A toy robot drives directly on its two motor shafts, and each shaft needs a tyre.

- Shaft: 1.5 mm steel, standing 6.0 mm out of its bearing, with a small chamfer at the end. It points down at 44 degrees to the floor, so the tyre runs on the rim of its outer end.
- Motor: 5,000 rpm when running, 0.4 mN m lasting, 0.52 mN m at stall.
- Wanted: at least 0.5 m/s along the floor, and at least 0.2 N of push at the lasting torque.
- Floor load 0.23 N per tyre; wood, lino, tile and table tops.
- The steel must never touch the floor, and the tyre must not rub on the bearing.
- Fitted and replaced by a child without tools. 40,000 a year.

Speed and push pull the diameter in opposite ways. 0.5 m/s at 5,000 rpm asks for at least 1.9 mm; 0.2 N from 0.4 mN m allows at most 4 mm. At 2.9 mm I get 0.76 m/s before slip, and the motor could push with 0.28 N. The grip doesn't allow that: with 0.23 N on the tyre it takes a friction coefficient of 1.2, and rubber on clean, dry floors has about 0.7 to 1, so the tyre slips at 0.16 to 0.23 N. The wanted 0.2 N takes 0.87 and is missed on the slicker floors. No diameter cures that; at 0.7 each tyre must carry 0.29 N. That is 0.06 N more than the brief gives it, so the choice is the lead engineer's: put more of the load on the tyres, or accept 0.16 N of push on the slicker floors.

Natural rubber grips both floor and shaft. The bore is 1.3 mm, so it stretches by 15 % on the 1.5 mm shaft. With rubber of about 2 MPa stiffness I estimate a holding torque of 2 to 3 mN m, several times the stall torque, with no glue. Fingers can still pull it off.

The length is 5 mm. Set flush with the shaft's end, it leaves 1.0 mm to the bearing. But nothing in a plain tube stops it there: gripped by its sides, it can be pushed right up to the bearing, where it rubs, and the steel then stands 1.0 mm proud and touches the floor. So a table top is the stop: the child starts the tyre on the shaft by hand, then holds the shaft upright over the table and presses down until the steel meets it. That sets the tyre flush, and the toy's edge stays about 2 mm off the table. A tyre that was pushed too far shows its steel; it is pulled off and fitted again. I ask the writer of the toy's instructions to show both. The wall of 0.8 mm then keeps the steel's edge about 0.6 mm off the floor, which is the wear allowance. A plain tube like this is extruded and cut square.

The model, in OpenSCAD:

```openscad
// Sleeve.

$fn = 96;

// pressed on against a table top, flush with the shaft's end
sleeve_d = 2.9;
sleeve_bore = 1.3;
sleeve_l = 5;

eps = 0.01;

difference() {
    cylinder(d = sleeve_d, h = sleeve_l);
    translate([0, 0, -eps])
        cylinder(d = sleeve_bore, h = sleeve_l + 2 * eps);
}
```
